This is the central body of a small magnetic welding carriage; everything else bolts to it. Datum: the running surface, midway between the wheels; x across, y along, z up.
- Two axles along x at y ±76.2, z 25. Each arrives with gears up to 33 mm across pinned on. Their 30 × 9 bearings end at x ±38; wheel rims start at x ±43. Load: up to 250 N on one axle.
- Inside, drive, chain and a swinging magnet need x −27.5 to 27 and y ±96; the drive's gear case, at x −26 to 18, reaches y 97.2.
- The magnet's pivot is a 6 mm pin along x at y 91, z 11, carrying 105 N.
- A 6 mm release shaft along x at z 60 moves from y −45 to −81 and must stop there. It rolls on 12 × 4 ball bearings ending at x ±38, under 210 N.
- A deck bolts on at z 72, end plates at y ±104. An M5 wing screw at x 13, z 43 comes 1 mm through each end plate.
- A dust pan of 1.5 mm sheet, with 1.5 mm inside bends, wraps the underside. Its floor lies against the frame at z 6, and M3 screws hold its rims at z 13: at y ±36 on the sides, x ±33 on the ends. Nothing of the frame below z 6.
- Outside each axle bearing a 50 mm plate on three M3 screws holds it in; the two at +y also keep the pivot pin in. A rod guide sits on each side wall at y −20, on M3 screws at z 34 and 41. A chain tensioner hangs inside the +x wall on an M5 screw at y 20, z 46.9.
- Welding dust; 300 a year.

I make a closed ring, 76 × 208 × 66 mm, open above and below, so the drive goes in from the top and the axles and magnet from underneath. At 300 a year I mill it from 6061: a casting would still need every seat machined.

The bearings set the side walls. A 9.1 mm deep seat in a 10 mm wall leaves a 0.9 mm lip, bored to 27 mm so that it touches the outer ring alone. Since the gears are already on the axles, 13 mm slots run from each seat down through the underside.

For the release shaft, each wall has a 12.1 mm high track, 4.2 mm deep, for the ball bearing. Behind it a slot 42 mm long passes the shaft, and its two ends are the stops. The end walls carry little, so they are 4 mm; the end plates' M4 screws go into the ends of the thick side walls instead.

The chamfer round the underside is 1.5 mm, to match the dust pan's inside bend: at 0.7 mm it would foul the bend by 0.2 mm, and the pan wouldn't seat.

The model, in CadQuery:

```python
"""Frame."""

import cadquery as cq
from math import cos, pi, radians, sin

PITCH = {3: 0.5, 4: 0.7, 5: 0.8, 6: 1, 8: 1.25, 10: 1.5, 12: 1.75}
CLEAR = {3: 3.4, 4: 4.5, 5: 5.5, 6: 6.6}
BEARINGS = {6200: (10, 30, 9), 6002: (15, 32, 9), 688: (8, 16, 5), 608: (8, 22, 7), 6901: (12, 24, 6), "MR126": (6, 12, 4)}
LEAD_IN = 0.5
GRIP = 0.01


def polar(radius, angle, centre=(0, 0)):
    return centre[0] + radius * cos(radians(angle)), centre[1] + radius * sin(radians(angle))


def grid(us, vs):
    return [(u, v) for u in us for v in vs]


def both(size, centre=0):
    return centre - size, centre + size


FRAME_X, FRAME_Y, FRAME_Z0, FRAME_Z1 = 38, 104, 6, 72
FRAME_WALL, FRAME_END, FRAME_R, FRAME_CHAMFER = 10, 4, 6.5, 1.5  # the chamfer clears the dust pan's inside bend
END_T = 8
WALL_X = FRAME_X - FRAME_WALL / 2
END_SCREWS = grid(both(WALL_X), (33, 56))
DECK_SCREWS = grid(both(WALL_X), (-24, 10, 44))  # all driven from above: the deck lifts off with the drive on it
DECK_DOWELS, DOWEL_D, DOWEL_L, DOWEL_OUT = [(-WALL_X, -8), (WALL_X, 95)], 4, 12, 4.5
COVER_SCREW_Z = 13
COVER_SIDE_SCREWS, COVER_END_SCREWS = grid(both(36), (COVER_SCREW_Z,)), grid(both(WALL_X), (COVER_SCREW_Z,))
WHEEL_D = 50
AXLE_Z = WHEEL_D / 2
AXLE_BEARING_W = BEARINGS[6200][2]
AXLE_SLOT = 13
AXLE_FLOAT = 0.1
ABUTMENT_D = 27  # leaves a shoulder for the 6200's outer ring alone
PLATE_SCREWS = [polar(20.5, a) for a in (90, 200, 340)]
CHAIN_PITCH = 4.7625
CHAIN_LINKS = 82
SPROCKET_TEETH = 18
SPROCKET_R = CHAIN_PITCH / 2 / sin(pi / SPROCKET_TEETH)
AXLE_Y = (CHAIN_LINKS - SPROCKET_TEETH) * CHAIN_PITCH / 4
AXLES = grid(both(AXLE_Y), (AXLE_Z,))
LINK_R = 2.15
TENSIONER_D = 30
TENSIONER_THROW = 9
TENSIONER_AT = (20, round(AXLE_Z + SPROCKET_R + LINK_R + TENSIONER_D / 2 - TENSIONER_THROW, 1))
PIVOT = (91, 11)
PIVOT_D = 6
LEVER_Y, LEVER_Z, LEVER_SLOT, PULL = -45, 60, 7, 36
LEVER_D, CAM_ROLLER_D, CAM_ROLLER_W = BEARINGS["MR126"]
TRACK_PLAY, ROLLER_GAP = 0.1, 0.2
TRACK_DEPTH = CAM_ROLLER_W + ROLLER_GAP
ROD_GUIDE_Y = -16
ROD_GUIDE_SCREWS = grid((ROD_GUIDE_Y - END_T / 2,), (34, 41))
ARM_Z = 43
WING_XS = (-55, 13)


def shifted(points, by):
    return [(u + by[0], v + by[1]) for u, v in points]


# each outer face: its plane, its origin, and the sign of the plane's normal that leads into the frame
FACES = {
    "-X": ("YZ", (-FRAME_X, 0, 0), 1),
    "+X": ("YZ", (FRAME_X, 0, 0), -1),
    "-Y": ("XZ", (0, -FRAME_Y, 0), -1),
    "+Y": ("XZ", (0, FRAME_Y, 0), 1),
    "+Z": ("XY", (0, 0, FRAME_Z1), -1),
}


def drilled(body, way, points, d, depth, lead=0):
    """Holes in the face that looks along `way`; each point gives the two other coordinates, in order."""
    plane, origin, inward = FACES[way]
    places = cq.Workplane(plane, origin=origin).pushPoints(points)
    body = body.cut(places.circle(d / 2).extrude(inward * depth))
    if lead:
        cone = cq.Solid.makeCone(d / 2 + lead, d / 2, lead, dir=cq.Vector(0, 0, inward))
        body = body.cut(places.eachpoint(lambda loc: cone.moved(loc), useLocalCoordinates=True))
    return body


def tapped(body, way, points, d, depth):
    """A blind thread, with two pitches of the core hole under it."""
    body = drilled(body, way, points, d, depth)
    return drilled(body, way, points, round(d - PITCH[d], 1), depth + 2 * PITCH[d])


def seat(bearing):
    """H7: the outer ring slides in."""
    return BEARINGS[bearing][1]


base = cq.Workplane("XY", origin=(0, 0, FRAME_Z0))
frame = (
    base.rect(2 * FRAME_X, 2 * FRAME_Y)
    .extrude(FRAME_Z1 - FRAME_Z0)
    .faces("<Z")
    .edges()
    .chamfer(FRAME_CHAMFER)
)
inside = (
    base.rect(2 * (FRAME_X - FRAME_WALL), 2 * (FRAME_Y - FRAME_END))
    .extrude(FRAME_Z1 - FRAME_Z0)
    .edges("|Z")
    .fillet(FRAME_R)
)
frame = frame.cut(inside)

lever_slot = (
    cq.Workplane("YZ")
    .center(LEVER_Y - PULL / 2, LEVER_Z)
    .slot2D(PULL + LEVER_D, LEVER_SLOT)
    .extrude(FRAME_X, both=True)
)
frame = frame.cut(lever_slot)
for x in (-FRAME_X, FRAME_X - TRACK_DEPTH):
    track = (
        cq.Workplane("YZ", origin=(x, 0, 0))
        .center(LEVER_Y - PULL / 2, LEVER_Z + TRACK_PLAY / 2)
        .slot2D(PULL + 1 + CAM_ROLLER_D + TRACK_PLAY, CAM_ROLLER_D + TRACK_PLAY)
        .extrude(TRACK_DEPTH)
    )
    frame = frame.cut(track)

for way in ("-X", "+X"):
    frame = drilled(frame, way, AXLES, seat(6200), AXLE_BEARING_W + AXLE_FLOAT, LEAD_IN)
    frame = drilled(frame, way, AXLES, ABUTMENT_D, FRAME_WALL + 1)
    frame = drilled(frame, way, [PIVOT], PIVOT_D, FRAME_WALL + 1)
    frame = tapped(frame, way, [p for axle in AXLES for p in shifted(PLATE_SCREWS, axle)] + COVER_SIDE_SCREWS, 3, 6)
    frame = tapped(frame, way, ROD_GUIDE_SCREWS, 3, 7)

# each axle goes in from below with its gears pinned on
axle_slots = (
    base.pushPoints([(0, y) for y in both(AXLE_Y)])
    .rect(2 * FRAME_X, AXLE_SLOT)
    .extrude(AXLE_Z - FRAME_Z0)
)
frame = frame.cut(axle_slots)

frame = drilled(frame, "+X", [TENSIONER_AT], CLEAR[5], FRAME_WALL)
frame = tapped(frame, "+Z", DECK_SCREWS, 4, 9.5)
frame = drilled(frame, "+Z", DECK_DOWELS, DOWEL_D - GRIP, DOWEL_L - DOWEL_OUT + 0.5, 0.3)
for way in ("-Y", "+Y"):
    frame = tapped(frame, way, END_SCREWS, 4, 9.5)
    frame = tapped(frame, way, COVER_END_SCREWS, 3, 6)
    frame = drilled(frame, way, [(WING_XS[1], ARM_Z)], CLEAR[5], 1.5)  # room for the wing screw's tip

result = frame
```
